- Keeps a battery pack in place on the lower deck of a small mobile robot. A student changes the pack by hand, without tools.
- Datum: the pack's middle on the deck; x points to the deck's rim, the only way out.
- Pack: 69 (x) x 55 x 38 high, upright corners R9, 300 g. Self-adhesive foam pads 30 x 8 x 3 are available.
- A hook-and-loop strap, 12 wide and 1.2 thick, goes round pack and mount.
- Deck: M3 threads at (−17, 36), (17, 36) and (17, −36). The upper deck is 50 above; leads cross below it.
- The mount also carries the supply socket, which faces the rim: 10.2 x 5.2 in section with two corners cut by 1.2, and 10.7 long. Its rear face is pushed when the plug goes in.
- The robot is carried in any attitude, so the pack's 3 N can act any way.
- 400 a year, indoor use.

A pack that leaves one way only suggests a cage open on that side. It is PLA, printed with its roof on the bed. The three ears then reach 11.5 mm out from the walls, 38 mm above the bed, and need support under them.

- The deck is the floor, so the cage needs only 2.4 mm walls and a roof, with 0.6 mm of play beside the pack.
- The roof's inside is at 40 mm. The 3 mm pads are squeezed to 2 mm there and stop rattling.
- At 42.4 mm high, the cage leaves 7.6 mm for leads.
- The walls stop 11.4 mm short of the pack's outer end. Fingers can grip it, and the strap bears on it.
- A keeper on the back wall holds the strap at its height while the pack is out.
- The socket sits in a pocket on the flank. A 2.4 mm lip behind it takes the push of the plug; glue holds it against the pull.
- Three ears, 4.4 mm thick, meet the deck's threads.

The model, in FreeCAD:

```python
"""Battery mount. A cage that is open toward the rim: the pack slides out once its strap is undone."""

import FreeCAD as App
import Part
from FreeCAD import Vector

PLAY = 0.2
M3_CLEAR = 3.4
LEAD_IN = 0.6
MOUNT_EAR = 12
EAR_H = 4.4
BATTERY = (69, 55, 38)
BATTERY_R = 9
CAGE_WALL, CAGE_PLAY, CAGE_WINDOW, CAGE_SCREWS = 2.4, 0.6, (38, 26, 9), [(-17, 36), (17, 36), (17, -36)]
CAGE_W, CAGE_H, CAGE_R = BATTERY[1] + 2 * (CAGE_PLAY + CAGE_WALL), BATTERY[2] + 2 + CAGE_WALL, BATTERY_R + CAGE_WALL
STRAP_Z, STRAP_T, KEEPER_W = (10, 22), 1.2, 8
FOAM_AT = (-4, 19)
XT30 = (10.2, 5.2)
XT30_L = 10.7
XT30_NOSE = (8.6, 3.8, 5)
XT30_KEY = 1.2
CAGE_SOCKET_X = -4


def both(width, centre=0):
    return centre - width / 2, centre + width / 2


def mirrored(half):
    """A whole outline from its half on the positive side of the second coordinate."""
    return [*half, *[(u, -v) for u, v in reversed(half)]]


CAGE_SOCKET = Vector(CAGE_SOCKET_X, -(CAGE_W + XT30[1]) / 2, CAGE_H - CAGE_WALL - XT30[0] / 2)


def block(xs, ys, zs):
    size = [abs(b - a) for a, b in (xs, ys, zs)]
    return Part.makeBox(*size, Vector(min(xs), min(ys), min(zs)))


def rounded(xs, ys, zs, r):
    """A block with its four upright edges rounded."""
    box = block(xs, ys, zs)
    upright = [e for e in box.Edges if e.BoundBox.ZLength > (zs[1] - zs[0]) / 2]
    return box.makeFillet(r, upright)


def prism(points, direction):
    return Part.Face(Part.makePolygon([*points, points[0]])).extrude(direction)


def xt30(x0, x1, size=XT30, grow=0):
    """The section of an XT30 connector along the socket: two cut corners key its minus end."""
    x, y = size[0] / 2 + grow, size[1] / 2 + grow
    section = mirrored([(-x, y - XT30_KEY), (XT30_KEY - x, y), (x, y)])
    return prism([CAGE_SOCKET + Vector(x0, v, u) for u, v in section], Vector(x1 - x0, 0, 0))


back, mouth, room = -BATTERY[0] / 2 - CAGE_WALL, BATTERY[0] / 2 - CAGE_R, CAGE_W - 2 * CAGE_WALL

# Round the cage's walls, open at the mouth
part = rounded((back, BATTERY[0]), both(CAGE_W), (0, CAGE_H), CAGE_R)
part = part.cut(block((mouth, 2 * BATTERY[0]), both(2 * CAGE_W), (-1, CAGE_H + 1)))

# Bosses on the underside, each for an M3 screw that goes down into the plate
ears, bores = [], []
for x, y in CAGE_SCREWS:
    ears.append(block(both(MOUNT_EAR, x), (0, y), (0, EAR_H)))
    ears.append(Part.makeCylinder(MOUNT_EAR / 2, EAR_H, Vector(x, y, 0)))
    bores.append(Part.makeCylinder(M3_CLEAR / 2, EAR_H + 2, Vector(x, y, -1)))
part = part.multiFuse(ears).removeSplitter()
for bore in bores:
    part = part.cut(bore)

part = part.cut(rounded((-BATTERY[0] / 2, BATTERY[0]), both(room), (0, CAGE_H - CAGE_WALL), BATTERY_R))
lead_in = mirrored([(mouth - 2 * LEAD_IN, room / 2), (mouth, room / 2 + LEAD_IN)])
part = part.cut(prism([Vector(x, y, 0) for x, y in lead_in], Vector(0, 0, CAGE_H - CAGE_WALL)))
part = part.cut(rounded(both(CAGE_WINDOW[0], FOAM_AT[0]), both(CAGE_WINDOW[1]), (0, CAGE_H + 1), CAGE_WINDOW[2]))

# Keeper for the strap
keeper = block((back - STRAP_T - CAGE_WALL, back), both(KEEPER_W), (STRAP_Z[0] - CAGE_WALL, CAGE_H))
keeper = keeper.cut(block((back - STRAP_T - 2 * PLAY, back), both(KEEPER_W), (STRAP_Z[0] - PLAY, STRAP_Z[1] + PLAY)))
part = part.fuse(keeper).removeSplitter()

# Seat of the socket for the pack's plug, with a lip behind it
seat = block(
    (CAGE_SOCKET.x - CAGE_WALL, CAGE_SOCKET.x + XT30_L),
    both(XT30[1] + 2 * CAGE_WALL, CAGE_SOCKET.y),
    both(XT30[0] + 2 * CAGE_WALL, CAGE_SOCKET.z),
)
part = part.fuse(seat).removeSplitter()
part = part.cut(xt30(0, XT30_L, grow=PLAY / 2))
part = part.cut(xt30(-CAGE_WALL, 0, XT30_NOSE))

result = part.removeSplitter()
Part.show(result)
```
